A lamp house sends a vertical beam, 32 mm across, down through a window in a vacuum lid. We need the plate between the lamp house and the window's flange. It lets the fitter aim the beam while the flange's own sunk screws stay tight.

From the beam's axis:
- Below is the round flange, 152 mm across, with M5 threads 53 to each side, 38.5 ahead and 38.5 behind.
- Above is the lamp house's foot, 80 wide, from 45 behind to 122 ahead. Its M4 screws stand 35 to each side, 9 behind and 117 ahead, and reach 5 mm below it.
- At the plate's height, a sensor and its lead fill the space beyond 40.5 to the left, from 76 ahead onwards. The head of the lead's cable tie comes to 71 ahead, but only beyond 53 to the left.

The plate must shift at least 0.2 mm each way on the flange. A plug is pushed rearwards into the lamp house with 50 N, 44 mm above the plate. Clean air, 15 to 60 °C. Yearly need: 200.

The flange's threads lie wider apart than the foot, while a sensor stands close beside the foot's front. That gives the plate its shape: 120 mm wide over the flange, then an 80 mm tongue from 70 ahead of the axis to 122. The tongue carries the foot's front screws past the flange's edge.

Holes of 5.5 mm let the plate shift 0.25 mm each way on its M5 screws. Their 10 mm washers stay 8 mm clear of the foot, so both joints can be reached for aiming. The foot's four M4 threads are cut in the plate itself. At 6 mm thick it gives the screws 5 mm of thread, and their ends can't push against the flange. The 38 mm beam hole leaves 3 mm round the beam.

The plug's push lifts the tongue's end with 50 x 44 / (117 + 45) = 14 N. Over 78.5 mm to the M5 screws, that bends an 80 x 6 section to 2.3 MPa.

It is milled from 6061-T6 flat bar, with equal cuts off both faces to keep it flat, then tumbled.

CAD program (build123d, mm):

```python
"""Adapter plate."""

from build123d import *

CLEAR = {2: 2.4, 2.5: 2.9, 3: 3.4, 4: 4.5, 5: 5.5, 6: 6.6}


def four(x, y):
    return [(-x, -y), (x, -y), (x, y), (-x, y)]


def pair(x, y):
    return [(-x, y), (x, y)]


ADAPTER_W, ADAPTER_T, ADAPTER_BACK, ADAPTER_SHOULDER = 120, 6, 49, -70
ADAPTER_CORNER, TONGUE_CORNER, TONGUE_ROOT = 10, 2.5, 5
ADAPTER_SCREWS = four(53, 38.5)
FOOT_W = 80
FOOT_FRONT = -122
FOOT_SCREWS = pair(35, 9) + pair(35, -117)
BEAM_HOLE = 38


def adapter_outline():
    """Corners, anticlockwise; a third number only notes the corner's radius, which the fillet below cuts."""
    wide, narrow, big, small = ADAPTER_W / 2, FOOT_W / 2, ADAPTER_CORNER, TONGUE_CORNER
    right = [(narrow - small, FOOT_FRONT), (narrow, FOOT_FRONT + small), (narrow, ADAPTER_SHOULDER, TONGUE_ROOT),
             (wide - small, ADAPTER_SHOULDER), (wide, ADAPTER_SHOULDER + small),
             (wide, ADAPTER_BACK - big), (wide - big, ADAPTER_BACK)]
    return right + [(-x, *rest) for x, *rest in reversed(right)]


with BuildPart() as plate:
    with BuildSketch() as outline:
        Polygon(*[corner[:2] for corner in adapter_outline()], align=None)
        fillet(outline.vertices().sort_by_distance((0, ADAPTER_SHOULDER, 0))[:2], TONGUE_ROOT)
    extrude(amount=ADAPTER_T)
    Hole(BEAM_HOLE / 2)
    with Locations(*ADAPTER_SCREWS):
        Hole(CLEAR[5] / 2)
    with Locations(*FOOT_SCREWS):
        Hole(4 / 2)

result = plate.part
```
